- Needed: the front half of a toy robot's helmet, with a window for a black visor and half of the neck joint. 200,000 a year.
- Datum: neck axis, z up from the top of the neck's seat, y rearward from the joint between the halves.
- Torso: closes round a bore of 13.6, from z 0 to -3.8. A rubber ring of 11 x 1.5 gives friction. Two shelves lie under the joint, top at z -5.9.
- Two wires of 0.6 pass up the neck to the eyes.
- Back half: pins of 2 mm, 1.8 long, at x ±8, z 4.3; a 2.3 mm screw from behind at x 0, z 23.4; a lip 0.6 high on its rim.
- Visor: about 22 wide, from z 9.1 to 21.6, cemented in from behind. Its tabs reach z 7 and 22.6.
- Loads: 67 N pull on the head; drops from 0.9 m, often head first.

The head takes many of the falls, so this is an ABS shell with a 1.9 mm wall and a rounded crown. It opens to the rear, and all its features can be drawn from the mould forward and back.

Half of the neck peg is moulded on: 13.4 mm across, with a groove for the ring and a flange of 16.4 mm that the torso traps. It ends at z -5.6, clear of the shelves. A 6.5 mm channel down its middle leaves the wires slack to twist as the head turns.

The window is cut through the wall with a slight taper. It is smaller than the visor with its tabs, so the visor can't be pushed out forward even if the cement fails.

A boss at z 23.4 takes the screw, and two sockets take the pins low down near the neck, where the screw is far away. The face lies back by a 0.5 mm step, which leaves 1.4 mm of wall there. Ears, cheeks, crest and chin are part of the shell.

CAD program (FreeCAD, mm):

```python
"""Helmet front."""

import math

import FreeCAD as App
import Part
from FreeCAD import Vector

WALL_DRAFT = 1.5
SEAM = 0.05  # each rim stands back from its parting; the halves meet on their bosses
LIP, LIP_PLAY = 0.6, 0.06  # the inner half of one rim stands out, into a rebate of the other
PAST = 1.0  # a half body runs this far past its parting
DRAFT, PIN_DRAFT = WALL_DRAFT, 0.6
LEFT, RIGHT = 1, -1
SCREW_PILOT, SCREW_BOSS = 1.8, 4.8
SPIGOT = 0.5  # a boss enters the well's tube by SPIGOT
DOWEL_D, DOWEL_BOSS = 2.0, 4.2
PEG_D = 13.4
PEG_FLANGE = 16.4
PEG_FLANGE_THICK = 1.8
PEG_SEAT = 3.8
RING_BORE = 11
NECK_WAY = 6.5
HELMET = [(0.3, 11.6, 14.2, 11.8, 2.4), (8.5, 14.2, 15.9, 14.8, 2.4), (13, 15, 16.3, 15.6, 2.3), (28.3, 15, 16, 15.6, 2.2)]
FACE_STEP, FACE_Y, HELMET_WALL = 0.5, -6.5, 1.9
VISOR = [(2.2, 20.5, 1), (4.6, 21.6, 1.5), (11.1, 19, 1.5), (10.5, 13.5, 8), (8.8, 9.8, 3), (3.5, 9.1, 10)]
CREST, CREST_LENGTH, CHIN = [(5.8, 32, 0), (5.8, 24.2, 0)], 10.2, [(2.1, 6.9, 0.8), (3.2, 1.4, 0.5)]
EAR_Z, EAR_X, EAR_D = 10.8, 17, 11
CHEEK, CHEEK_HIGH = [(-1, 1.6, 0), (6.2, 2.2, 1), (6.2, 12, 4), (3.6, 18, 2), (-1, 18.4, 0)], 0.8  # from the seam
AERIAL = [(12, 12), (16, 12), (15.7, 19.5, 6), (14.2, 23.4, 0.8), (11, 23.4)]
HEAD_SCREW_Z, HEAD_DOWEL = 23.4, (8, 4.3)


def tan(degrees):
    return math.tan(math.radians(degrees))


def spot(axes, *values):
    return Vector(*(values[axes.index(k)] for k in "XYZ"))


def both(half):
    """A symmetric outline from the corners of one half."""
    return [*half, *flipped(half)[::-1]]


def flipped(corners, way=-1):
    return [(way * u, *rest) for u, *rest in corners]


def outline(axes, corners, level, grow=0):
    """A closed wire through corners (u, v, radius), moved outward by grow."""
    points = [complex(*c[:2]) for c in corners]
    following = points[1:] + points[:1]
    ways = [(b - a) / abs(b - a) for a, b in zip(points, following)]
    turn = math.copysign(1, sum((a.conjugate() * b).imag for a, b in zip(points, following)))
    bends = []
    for k, corner in enumerate(corners):
        come, go = ways[k - 1], ways[k]
        angle = math.atan2((go / come).imag, (go / come).real)
        tip = points[k] - 1j * turn * grow * (come + go) / (1 + math.cos(angle))
        radius, middle = 0, tip
        if len(corner) > 2 and corner[2]:
            radius = max(corner[2] + grow * turn * math.copysign(1, angle), 0.1)
            middle = tip + (go - come) / abs(go - come) * radius * (1 / math.cos(angle / 2) - 1)
        reach = radius * math.tan(abs(angle) / 2)
        bend = [spot(axes, p.real, p.imag, level) for p in (tip - come * reach, middle, tip + go * reach)]
        bends.append((bend, radius))
    edges = []
    for (bend, radius), (after, _) in zip(bends, bends[1:] + bends[:1]):
        if radius:
            edges.append(Part.Arc(*bend).toShape())
        edges.append(Part.makeLine(bend[2], after[0]))
    return Part.Wire(edges)


def pad(corners, start, end, draft=DRAFT, edge=0, true_at=None):
    """An outline in XZ drawn along Y from start to end, narrowing by the draft. It has its size at start, or at true_at."""
    slope = math.copysign(1, end - start) * tan(draft)
    true_at = start if true_at is None else true_at
    solid = Part.makeLoft([outline("XZY", corners, y, -slope * (y - true_at)) for y in (start, end)], True, True)
    if edge:
        solid = solid.makeFillet(edge, [e for e in solid.Edges if all(abs(v.Y - end) < 1e-4 for v in e.Vertexes)])
    return solid


def turned(axes, u, v, profile):
    """A profile of (radius, level, corner radius) revolved about the third axis through u, v."""
    face = Part.Face(outline(axes[0] + axes[2] + axes[1], [(u + r, *rest) for r, *rest in profile], v))
    base, way = spot(axes, u, v, 0), spot(axes, 0, 0, 1)
    return face.rotated(base, way, 37).revolve(base, way, 360)


def spline(points, first, last):
    """A cubic curve through points at even parameters, with the given derivatives at its ends."""
    n = len(points) - 1
    slopes = [first] + [Vector()] * (n - 1) + [last]
    for _ in range(40):
        for k in range(1, n):
            slopes[k] = ((points[k + 1] - points[k - 1]) * 3 - slopes[k - 1] - slopes[k + 1]) * 0.25
    poles = [points[0], points[0] + first * (1 / 3)]
    poles += [points[k] * 2 - points[k + 1] + (slopes[k] * 2 + slopes[k + 1]) * (1 / 3) for k in range(1, n)]
    poles += [points[n] - last * (1 / 3), points[n]]
    curve = Part.BSplineCurve()
    curve.buildFromPolesMultsKnots(poles, [4] + [1] * (n - 1) + [4], [float(k) for k in range(n + 1)], False, 3)
    return curve.toShape()


def section(z, half, front, n, slope, tilt):
    """Half a superellipse at z. Its sides lean in by slope, and its plane by tilt."""
    high = front + PAST
    lean = min(slope * high, 0.6 * half)
    fine = []
    for k in range(401):
        t = k * math.pi / 400
        rise = abs(math.sin(t)) ** (2 / n) if 0 < k < 400 else 0
        fine.append(complex((half - lean * rise) * math.copysign(abs(math.cos(t)) ** (2 / n), math.cos(t)), high * rise))
    run = [0]
    for a, b in zip(fine, fine[1:]):
        run.append(run[-1] + abs(b - a))
    flat, i = [fine[0]], 0
    for k in range(1, 16):
        s = run[-1] * k / 16
        while run[i + 1] <= s:
            i += 1
        flat.append(fine[i] + (fine[i + 1] - fine[i]) * ((s - run[i]) / (run[i + 1] - run[i])))
    flat.append(fine[-1])
    points = [Vector(p.real, PAST - p.imag, z - tilt * p.imag) for p in flat]
    first, last = (Vector(-lean, -k * high, -tilt * k * high).normalize() * (run[-1] / 16) for k in (1, -1))
    return Part.Wire([spline(points, first, last), Part.makeLine(points[-1], points[0])])


def near(table, k):
    return table[max(k - 1, 0)], table[min(k + 1, len(table) - 1)]


def even(rows):
    """Rows at even steps, on curves that pass through the given ones and never overshoot them."""
    steps = [math.hypot(b[0] - a[0], max(abs(v - u) for u, v in zip(a[1:3], b[1:3]))) for a, b in zip(rows, rows[1:])]
    rates = [[(v - u) / h for u, v in zip(a, b)] for a, b, h in zip(rows, rows[1:], steps)]
    slopes = [rates[0], *([2 * p * q / (p + q) if p * q > 0 else 0 for p, q in zip(a, b)] for a, b in zip(rates, rates[1:])), rates[-1]]
    out, count = [], min(max(round(sum(steps) / 2), 16), 30)
    for i in range(count):
        s, k = i * sum(steps) / (count - 1), 0
        while k < len(steps) - 1 and s > steps[k]:
            s, k = s - steps[k], k + 1
        t, h = s / steps[k], steps[k]
        out.append([(1 + 2 * t) * (1 - t) ** 2 * a + t * (1 - t) ** 2 * h * p + t * t * (3 - 2 * t) * b + t * t * (t - 1) * h * q
                    for a, b, p, q in zip(rows[k], rows[k + 1], slopes[k], slopes[k + 1])])
    return out


def helmet(wall=0):
    """The front half of the sculpted body, lofted through rows (z, half width, front, fullness), wall inside its skin.
    Its ends are rounded off by (depth, radius across, radius in height); a radius of None takes all there is."""
    given = [(z, half, front, n) for z, half, front, _, n in HELMET]
    rows = []
    for k, (z, half, front, n) in enumerate(given):
        a, b = near(given, k)
        across, high = (wall * math.hypot(1, (b[i] - a[i]) / (b[0] - a[0])) for i in (1, 2))
        rows.append((z, half - across, front - high, n))
    for way, how in ((1, (3.5, 3, 3)), (-1, (12, None, None))):
        (z, half, front, n), *rest = rows[::way]
        z += way * wall
        depth, across, high = (None if v is None else max(v - wall, 0.6) for v in how)
        closing = []
        for f in (0.12, 0.2, 0.3, 0.4, 0.5, 0.6, 0.7, 0.8, 0.87, 0.93, 0.97, 0.99, 1):
            at = z + way * depth * (1 - math.sqrt(1 - f * f))
            closing.append((at, half - (across or half) * (1 - f), front - (high or front) * (1 - f), n))
        rows = (closing + rest)[::way]
    rows, wires = even(rows), []
    for k, (z, half, front, n) in enumerate(rows):
        a, b = near(rows, k)
        steep = min(math.hypot(1, abs(b[1] - a[1]) / (b[0] - a[0])), 4)
        tilt = tan(1) * (2 * (z - rows[0][0]) / (rows[-1][0] - rows[0][0]) - 1)
        wires.append(section(z, half, front, n, tan(DRAFT) * steep, tilt))
    return Part.makeLoft(wires, True, False, False, 8)


def screw_boss(x, z, depth):
    """A boss that takes a tapping screw, with its pilot hole cored down to depth."""
    pilot, boss = SCREW_PILOT / 2, SCREW_BOSS / 2
    root = [(0, depth), (0, 30), (boss + 30 * tan(PIN_DRAFT), 30), (boss, 0.3 - SPIGOT), (boss - 0.3, -SPIGOT), (pilot + 0.3, -SPIGOT),
            (pilot + 0.03, 0.3 - SPIGOT), (pilot + 0.03 - (depth + SPIGOT) * tan(PIN_DRAFT), depth)]
    return turned("XZY", x, z, [(r, -w) for r, w in root])


def dowel_boss(x, z, hole):
    """The boss with a pin's socket, a hole of that depth."""
    bore = [(DOWEL_D / 2 + 0.3, 0), (DOWEL_D / 2 + 0.05, 0.25), (DOWEL_D / 2 + 0.05, hole), (0, hole)]
    root = [(0, 30), (DOWEL_BOSS / 2 + 30 * tan(PIN_DRAFT), 30), (DOWEL_BOSS / 2, 0), *bore]
    return turned("XZY", x, z, [(r, -w) for r, w in root])


def peg(root):
    """Collar, journal, ring groove and flange of a peg whose seat begins at z = 0."""
    flange, journal, groove, middle, end = PEG_FLANGE / 2, PEG_D / 2, RING_BORE / 2, -PEG_SEAT / 2, -PEG_SEAT - PEG_FLANGE_THICK
    profile = [(0, root, 0), (flange, root, 0), (flange, 0.2, 0), (journal, 0.12, 0), (journal, middle + 1, 0), (groove, middle + 0.92, 0.4),
               (groove, middle - 0.92, 0.4), (journal, middle - 1, 0), (journal, -PEG_SEAT - 0.15, 0), (flange, -PEG_SEAT - 0.25, 0), (flange, end, 0),
               (0, end - 0.2, 0)]
    return turned("XYZ", 0, 0, profile)


def helmet_skin():
    skin = helmet().cut(Part.makeBox(40, 20, 50, Vector(-20, FACE_Y - 20, -10)))
    skin = skin.fuse(helmet(FACE_STEP))
    skin = skin.fuse(pad(both(CHIN), -9, -15.4, 3, edge=0.4))
    skin = skin.fuse(helmet(-1.7).common(pad(both(CREST), 2, -CREST_LENGTH, edge=1.5, true_at=0)))
    cheeks = helmet(-CHEEK_HIGH)
    for way in (LEFT, RIGHT):
        cheek = Part.Face(outline("YZX", flipped(CHEEK), way * 9)).extrude(Vector(way * 11, 0, 0))
        skin = skin.fuse(cheeks.common(cheek))
    for way in (LEFT, RIGHT):
        ear = [(0, 10), (EAR_D / 2 + 0.5, 10), (EAR_D / 2, EAR_X - 0.25, 0.6), (0, EAR_X)]
        skin = skin.fuse(turned("YZX", 0, EAR_Z, [(r, way * x, *rest) for r, x, *rest in ear]))
        skin = skin.fuse(pad(flipped(AERIAL, way), PAST, -1.6, 3))
    skin = skin.fuse(peg(1.2))
    return skin.cut(pad(both(VISOR), -20, -4, PIN_DRAFT, true_at=-12))


def helmet_hollows(wall):
    ear = [(0, 9), (EAR_D / 2 - wall, 9), (EAR_D / 2 - wall - 0.2, EAR_X - wall - 0.3), (0, EAR_X - wall - 0.1)]
    return [helmet(wall), *(turned("YZX", 0, EAR_Z, [(r, way * x) for r, x in ear]) for way in (LEFT, RIGHT))]


def helmet_room():
    room = Part.makeBox(60, 30, 60, Vector(-30, -SEAM, -15))
    for hollow in helmet_hollows(HELMET_WALL):
        room = room.fuse(hollow)
    room = room.fuse(Part.makeCylinder(NECK_WAY / 2, 12, Vector(0, 0, -9)))  # way for the eye wires
    # the rebate for the other half's lip
    band = Part.makeBox(40, 20, 40, Vector(-20, -LIP - 2 * LIP_PLAY, 5))
    for hollow in helmet_hollows(HELMET_WALL / 2):
        room = room.fuse(hollow.common(band))
    room = room.cut(screw_boss(0, HEAD_SCREW_Z, 8))
    for way in (LEFT, RIGHT):
        room = room.cut(dowel_boss(way * HEAD_DOWEL[0], HEAD_DOWEL[1], 3.5))
    return room


skin = helmet_skin()
room = helmet_room()

result = skin.cut(room).removeSplitter()
Part.show(result)
```
